One of two upright plates that carry a 2 t chain hoist's frame from its suspension pin. Datum: the pin's axis, x across, y up, in mm.

The pin is 25 mm and loads this plate with 10.3 kN; it must bear four times that before breaking. The pin's full diameter ends 1.3 mm short of the plate's outer face. A gear case seals against the plate over x ±165, y -27 to -242. It centres by an 80 mm spigot at (-48,-140) and has M10 screws at (±90,-56) and (±100,-220). Two 10 mm dowels stand in the frame at (5,-50) and (136,-150). M10 tie bolts pass at (±60,-12) and (±172,-199). A shaft's 16 mm bush sits at (-64,-265), an 18 mm wire conduit passes at (-127,-72), and the chain bag's M8 bolt at (-166,-226).

Workshop air, dust and splashes. 3,000 a year.

The load enters at the pin's hole, so that settles the thickness. In 6 mm plate the pin bears over 4.7 mm, and presses with 10,300 / (25 × 4.7) = 88 MPa. Four times that is 351 MPa, only just under the 355 MPa yield of S355.

The outline follows the gear case, so that its joint is backed all round. An ear rises 50 mm above the pin's axis, two lobes reach out to x ±183 for the lower tie bolts, and a tongue hangs down for the bush.

Laser cutting gives this shape without tooling. The fits are then machined: the spigot's bore and the holes for pin, bush and dowels. The first dowel gets a round hole with 0.02 mm of play. The second gets a slot 1.5 mm longer than wide that points at the first, so a small error in their distance can't jam the plate. The bag's bolt screws into an M8 thread in the plate, and a plain 8 mm hole lies opposite at x 166. Paint keeps off rust.

The model, in FreeCAD:

```python
"""Gear plate."""

import FreeCAD as App
import Part
from FreeCAD import Vector
from math import asin, atan2, degrees, hypot, sqrt

MAIN = (-48, -140)
PLATE_T = 6
EAR_TOP, EAR_HOLE = 50, (0, 33)
STAYS = [(-60, -12), (60, -12), (-172, -199), (172, -199)]
BAG_BOLT = (-166, -226)
FRAME_DOWELS, DOWEL_D = [(5, -50), (136, -150)], 10
DOWEL_PLAY, DOWEL_SLOT = 0.02, 1.5  # what slips over two dowels has a hole for the first, and for the second a slot so much longer than wide
CASE_SCREWS = [(-90, -56), (90, -56), (-100, -220), (100, -220)]
CONDUIT = (-127, -72)
CONDUIT_D = 18
PIN_D = 25
CASE_HALF = 165
CASE_TOP = -27
CASE_BOTTOM = -242
CASE_WAIST = -138
SIDE_R, CROWN_R = 300, 560
CASE_SPIGOT = 80
LIMIT = (-64, -265)
LIMIT_BUSH_D = 16
ORIGIN = ((0, 0),)
Z = Vector(0, 0, 1)


def mirrored(points):
    """A half outline, completed about its upright axis."""
    return [*points, *[(-p[0], *p[1:]) for p in reversed(points)]]


def outline(points):
    """A polygon plate; a third number rounds that corner."""
    corners = [Vector(p[0], p[1], 0) for p in points]
    plate = Part.Face(Part.makePolygon(corners + corners[:1])).extrude(Z * PLATE_T)
    for x, y, radius in (p for p in points if len(p) == 3):
        upright = [e for e in plate.Edges if hypot(e.CenterOfMass.x - x, e.CenterOfMass.y - y) < 0.01]
        plate = plate.makeFillet(radius, upright)
    return plate


def slot(length, width, centre=(0, 0), angle=0):
    r = width / 2
    h = length / 2 - r
    wire = Part.Wire([
        Part.LineSegment(Vector(-h, -r, 0), Vector(h, -r, 0)).toShape(),
        Part.Arc(Vector(h, -r, 0), Vector(h + r, 0, 0), Vector(h, r, 0)).toShape(),
        Part.LineSegment(Vector(h, r, 0), Vector(-h, r, 0)).toShape(),
        Part.Arc(Vector(-h, r, 0), Vector(-h - r, 0, 0), Vector(-h, -r, 0)).toShape(),
    ])
    solid = Part.Face(wire).extrude(Z * PLATE_T)
    solid.Placement = App.Placement(Vector(centre[0], centre[1], 0), App.Rotation(Z, angle))
    return solid


def cushion(half, top, bottom, waist, side_r, crown_r, corners):
    """A rectangle with bowed sides and top, and (upper, lower) corner radii; the underside is flat."""
    upper_r, lower_r = corners
    side = Vector(half - side_r, waist, 0)
    crown = Vector(0, top - crown_r, 0)

    # the upper corner's centre lies upper_r inside both the side and the crown
    a, b = side_r - upper_r, crown_r - upper_r
    line = crown - side
    d = line.Length
    along = (a**2 - b**2 + d**2) / (2 * d)
    across = sqrt(a**2 - along**2)
    upper = side + line * (along / d) + Vector(-line.y, line.x, 0) * (across / d)

    # the lower corner's centre lies lower_r inside the side and above the underside
    rise = bottom + lower_r - waist
    lower = side + Vector(sqrt((side_r - lower_r)**2 - rise**2), rise, 0)

    # angles at which the arcs meet
    low = degrees(asin(rise / (side_r - lower_r)))
    high = degrees(atan2(upper.y - side.y, upper.x - side.x))
    steep = degrees(atan2(upper.y - crown.y, upper.x - crown.x))
    right = [(lower, lower_r, -90, low), (side, side_r, low, high), (upper, upper_r, high, steep)]
    left = [(Vector(-c.x, c.y, 0), r, 180 - end, 180 - start) for c, r, start, end in reversed(right)]
    arcs = [*right, (crown, crown_r, steep, 180 - steep), *left]

    edges = [Part.makeCircle(r, c, Z, start, end) for c, r, start, end in arcs]
    edges.append(Part.makeLine(Vector(-lower.x, bottom, 0), Vector(lower.x, bottom, 0)))
    return Part.Face(Part.Wire(edges)).extrude(Z * PLATE_T)


def hole(d, places=ORIGIN):
    return [Part.makeCylinder(d / 2, PLATE_T, Vector(x, y, 0)) for x, y in places]


def dowel_slot(d, dowels):
    """It points at the first dowel, so that the distance between the two may stray."""
    (x0, y0), (x1, y1) = dowels
    return slot(d + DOWEL_PLAY + DOWEL_SLOT, d + DOWEL_PLAY, (x1, y1), degrees(atan2(y1 - y0, x1 - x0)))


def dowel_seats(d, dowels):
    return [*hole(d + DOWEL_PLAY, dowels[:1]), dowel_slot(d, dowels)]


def case_section():
    return cushion(CASE_HALF, CASE_TOP, CASE_BOTTOM, CASE_WAIST, SIDE_R, CROWN_R, (27, 42))


bore = CASE_SPIGOT
screws = CASE_SCREWS
wire_hole = CONDUIT
wire_d = CONDUIT_D + 2
bag_hole = 8

part = case_section().multiFuse([
    outline(mirrored([(98, -45), (50, EAR_TOP, 66)])),
    outline(mirrored([(183, CASE_BOTTOM - 2, 18), (183, -192, 30), (160, -150)])),
    outline(mirrored([(11, -13, 11), (26, 25)])).translated(Vector(LIMIT[0], LIMIT[1], 0)),
]).removeSplitter()

holes = [
    *hole(LIMIT_BUSH_D, [LIMIT]),
    *hole(PIN_D),
    *hole(bore, [MAIN]),
    *hole(6, [EAR_HOLE]),
    *hole(10.5, STAYS),
    *hole(11, screws),
    *hole(bag_hole, mirrored([BAG_BOLT])),
    *dowel_seats(DOWEL_D, FRAME_DOWELS),
    *hole(wire_d, [wire_hole]),
]

result = part.cut(holes)
Part.show(result)
```
